- Roof of a folding drone's hub, and the stop for its raised arms.
- Datum: centre of the underside. Arms lie at 22.5° and every 45°.
- Per arm: two 8 mm cheeks, 35.5 either side of its line, with tenons 18 long and 2.8 high at 168 and M5 threads at 150, 193 and 237.
- A raised arm, 58 mm round and 86° from level, passes through and must stop with its axis 188 from the centre.
- A catch beside each arm needs a 4 mm stop pin at 233 along, 46.3 across.
- Below: a gasket from 99 to 107 mm half width; M4 posts at radius 222, midway between arms.
- A board 191 mm long must lift out through the middle.
- Above: a lid with M4 screws at (±109.5, ±52) and (±52, ±109.5); M4 dampers at ±88, ±88.
- Around: two walls, at 0° and 180°, with their inner faces 263.6 from the centre.
- Each arm pushes inward with 5.6 kN.
- 120 a year.

It is a flat sheet with many openings, so I laser-cut it from 3 mm 6061-T6. Only the pin holes are reamed and the lid's holes tapped afterwards. Then it is anodised.

The hatch has a radius of 97 mm. That passes the 191 mm board and still covers the gasket below. Eight slots, 58.6 mm wide, let the arms swing up. Their round inner ends, 158.6 mm from the centre, fit the arm's own curve and are the stops.

Between hatch and slots a ring about 61 mm wide remains. Eight inward pushes of 5.6 kN put 7.3 kN round it. Less a lid screw's hole, that is about 42 MPa on average, so the hatch does not need a stiffening rim.

Mortises 18.15 mm long take the arms' push from the tenons before the screws load up. The catch pins are pressed into 3.98 mm holes.

The part in build123d (millimetres):

```python
"""Upper plate."""

import functools
import math
from collections import namedtuple
from build123d import *

def sin(degrees):
    return math.sin(math.radians(degrees))


def cos(degrees):
    return math.cos(math.radians(degrees))


def tan(degrees):
    return math.tan(math.radians(degrees))


def polar(radius, angle):
    return radius * cos(angle), radius * sin(angle)


def corners(x, y):
    return [(x, y), (-x, y), (-x, -y), (x, -y)]


def swung(x, y, angle):
    return x * cos(angle) - y * sin(angle), x * sin(angle) + y * cos(angle)


DOWN = (0, 0, -1)
PITCH = {3: 0.5, 4: 0.7, 5: 0.8, 6: 1, 8: 1.25, 10: 1}  # M10 is a fine thread
TAP_DRILL = {3: 2.5, 4: 3.3, 5: 4.2, 6: 5, 8: 6.8, 10: 9}
CLEAR = {3: 3.4, 4: 4.5, 5: 5.5, 6: 6.6, 8: 9}
POINT = 0.3  # height of a drill's point, in diameters
Bore = namedtuple("Bore", "at along d depth through thread thread_depth", defaults=(True, 0, 0))


def plain(at, along, d, depth, through=True):
    return Bore(tuple(at), tuple(along), d, depth, through)


def tapped(at, along, size, depth, through=False):
    """A blind thread is drilled three and a half pitches deeper than it is tapped."""
    return Bore(tuple(at), tuple(along), TAP_DRILL[size], depth + (0 if through else 3.5 * PITCH[size]), through, size, depth)


ARM_ANGLES = [22.5 + 45 * k for k in range(8)]
BAY_ANGLES = [45 * k for k in range(8)]  # between the arms; 270 is the front
HUB_H = 76
PLATE_T = 3
FOLD_R, FOLD_Z, RISE, FOLD = 185, HUB_H / 2, 1, 85
CHEEK_T = 8
CHEEK_GAP = 63
UPPER_SCREWS_X, LOWER_SCREWS_X, CHEEK_Y = (-35, 8, 52), (-35, 30, 52), (CHEEK_GAP + CHEEK_T) / 2  # along the arm from its fold pin; this plate uses the upper row, which clears the catch
TENON_X = -17
TENON_L = 18
TENON_PLAY = 0.15
SOCKET_D = 58
CATCH_X = UPPER_SCREWS_X[-1]
CATCH_PIN_D = 4
CATCH_PIN_R = 11.5
CATCH_PIN_ANGLE = 110
UPPER_R = 261
HATCH_R = 97
NOTCH_R = 260
FOLD_STOP_R = FOLD_R + FOLD_Z / tan(FOLD + RISE) - SOCKET_D / 2 / sin(FOLD + RISE)  # where the raised socket meets the upper plate
POST_R = 222
SLOT_MOUTH_W = 85
DAMPERS = corners(88, 88)
LID_W = 200
LID_SCREWS = [swung(LID_W / 2 + 9.5, s * 52, turn) for turn in (0, 90, 180, 270) for s in (1, -1)]
UPPER_SCREWS, LOWER_SCREWS = ([swung(FOLD_R + x, s * CHEEK_Y, a) for a in ARM_ANGLES for s in (1, -1) for x in row] for row in (UPPER_SCREWS_X, LOWER_SCREWS_X))
POSTS = [polar(POST_R, a) for a in BAY_ANGLES]
CATCH_PINS = [swung(FOLD_R + CATCH_X + CATCH_PIN_R * cos(CATCH_PIN_ANGLE), CHEEK_Y + CATCH_PIN_R * sin(CATCH_PIN_ANGLE), a) for a in ARM_ANGLES]
CATCH_PIN_HOLES = [plain((x, y, PLATE_T), DOWN, CATCH_PIN_D - 0.02, PLATE_T) for x, y in CATCH_PINS]
LID_HOLES = [tapped((x, y, PLATE_T), DOWN, 4, PLATE_T, True) for x, y in LID_SCREWS]


def aim(at, way):
    """A place whose z points the given way."""
    return Plane(origin=tuple(at), z_dir=tuple(way)).location


def half_section(outside, inside=None):
    """The section to revolve about z; without an inside it is solid."""
    inside = inside or [(0, outside[0][1]), (0, outside[-1][1])]
    with BuildSketch(Plane.XZ) as section:
        Polygon(*outside, *inside[::-1], align=None)
    return section.sketch


def turned(outside, inside=None, holes=()):
    with BuildPart() as piece:
        revolve(half_section(outside, inside), Axis.Z)
        drill(holes)
    return piece.part


@functools.cache
def hole_shape(d, depth, through, thread, thread_depth):
    wall = [(thread / 2, 0), (thread / 2, thread_depth)] if thread else [(d / 2, 0)]
    if not (thread and through):
        wall += [(d / 2, thread_depth)] * bool(thread) + [(d / 2, depth)]
    return turned(wall, [(0, 0), (0, depth + (0 if through else POINT * d))])


def drill(holes):
    """Cuts the holes into the piece that is being built."""
    if holes:
        add([aim(hole.at, hole.along) * hole_shape(*hole[2:]) for hole in holes], mode=Mode.SUBTRACT)


def mortises():
    with BuildSketch() as slots:
        with PolarLocations(FOLD_R + TENON_X, 8, ARM_ANGLES[0]):
            with Locations((0, CHEEK_Y), (0, -CHEEK_Y)):
                Rectangle(TENON_L + TENON_PLAY, CHEEK_T + 2 * TENON_PLAY)
    return slots.sketch


with BuildPart() as plate:
    with BuildSketch():
        RegularPolygon(UPPER_R, 8, major_radius=False, rotation=22.5)
        with PolarLocations(FOLD_STOP_R + 100, 8, ARM_ANGLES[0]):
            SlotOverall(200, SOCKET_D + 0.6, mode=Mode.SUBTRACT)
        with PolarLocations(NOTCH_R + 30, 8, ARM_ANGLES[0]):
            Rectangle(60, SLOT_MOUTH_W, mode=Mode.SUBTRACT)
        Circle(HATCH_R, mode=Mode.SUBTRACT)
        add(mortises(), mode=Mode.SUBTRACT)
        for points, d in ((UPPER_SCREWS, CLEAR[5]), (POSTS + DAMPERS, CLEAR[4])):
            with Locations(*points):
                Circle(d / 2, mode=Mode.SUBTRACT)
    extrude(amount=PLATE_T)
    drill(CATCH_PIN_HOLES + LID_HOLES)

result = plate.part
```
